- Function: grips the tube that guides filler wire into a weld, and fixes it to an adjustable shoe.
- Datum: the tube's axis, x along it, y toward the shoe.
- Tube: 7.97 mm across. It must slide and turn for setting, then be locked with a hex key from +z.
- Shoe: its top face is at z = 8, with an M4 thread at x = 0, y = 16. Below that face its body begins 11.4 mm from the tube's axis.
- Adjuster's arm: stands behind the shoe and, at mid-travel, rises past its top to z = 12. Its face slopes toward the tube's axis: it is 20.6 mm away at x = 0, 19.9 mm at x = 4 and 19.5 mm at x = 6.
- Load: the wire's conduit drags with about 10 N.
- Surroundings: about 45 mm from a 300 A arc, with spatter and radiant heat. The hot pipe lies on the -y side, so little should stand out there.
- Quantity: 100 a year.

A tube that must slide, turn and then lock suits a slit clamp: one piece and one screw. So close to the arc I choose 304, which stands heat and spatter, and mill it from bar.

The bore is 8 mm, 0.03 over the tube, so the slit has little to close. The slit is 1 mm wide and runs from the bore to the edge at y = 11, just short of the shoe. An M4 screw crosses it 7.5 mm from the axis, as near the bore as the metal allows. It is threaded in the lower half, and its head faces +z.

A tab 4 mm thick reaches over the shoe's top to y = 19.5 and takes the second M4 screw from the same side, so one key does both. The tab ends at x = 4, 2 mm short of the body, and so clears the adjuster's arm by 0.4 mm; at full length it would all but touch. On the pipe's side the body ends 7 mm from the axis, with rounded corners. It is 12 mm long, enough to keep the tube in line.

The part in CadQuery (millimetres):

```python
"""Wire holder. A slit clamp; x runs along the wire."""

import cadquery as cq

CLEAR = {2.5: 2.9, 3: 3.4, 4: 4.5, 5: 5.5, 6: 6.6}
LEAD = 0.4  # lead-in of seats and shafts
SHOE_Z = (-11, 8)
SHOE_TOP = SHOE_Z[1]
HOLDER_X, HOLDER_Y, HOLDER_Z, HOLDER_TAB, HOLDER_SLIT = 6, (-7, 11), (-8, 12), 19.5, 1
HOLDER_SCREW, PINCH_SCREW = (0, 16), (1, 7.5)
WIRE_TUBE = 8

holder = (
    cq.Workplane("YZ")
    .polyline([
        (HOLDER_Y[0], HOLDER_Z[0]),
        (HOLDER_Y[1], HOLDER_Z[0]),
        (HOLDER_Y[1], SHOE_TOP),
        (HOLDER_TAB, SHOE_TOP),
        (HOLDER_TAB, HOLDER_Z[1]),
        (HOLDER_Y[0], HOLDER_Z[1]),
    ])
    .close()
    .extrude(HOLDER_X, both=True)
    .edges("|X and <Y")
    .fillet(3)
)

relief = (
    cq.Workplane("XY", origin=(HOLDER_X - 2, HOLDER_Y[1], HOLDER_Z[0]))
    .box(2, HOLDER_TAB - HOLDER_Y[1], HOLDER_Z[1] - HOLDER_Z[0], centered=False)
)
slit = cq.Workplane("XY").box(2 * HOLDER_X, HOLDER_Y[1], HOLDER_SLIT, centered=(True, False, True))

holder = (
    holder.cut(relief)
    .copyWorkplane(cq.Workplane("YZ", origin=(HOLDER_X, 0, 0)))
    .pushPoints([(0, 0)])
    .cskHole(WIRE_TUBE, WIRE_TUBE + 2 * LEAD, 90)
    .cut(slit)
)

holder = (
    holder.copyWorkplane(cq.Workplane("XY", origin=(0, 0, HOLDER_Z[1])))
    .pushPoints([HOLDER_SCREW])
    .hole(CLEAR[4], HOLDER_Z[1] - SHOE_TOP)
    .pushPoints([PINCH_SCREW])
    .hole(CLEAR[4], HOLDER_Z[1])
    .pushPoints([PINCH_SCREW])
    .hole(4, HOLDER_Z[1] - HOLDER_Z[0])
)

result = holder
```
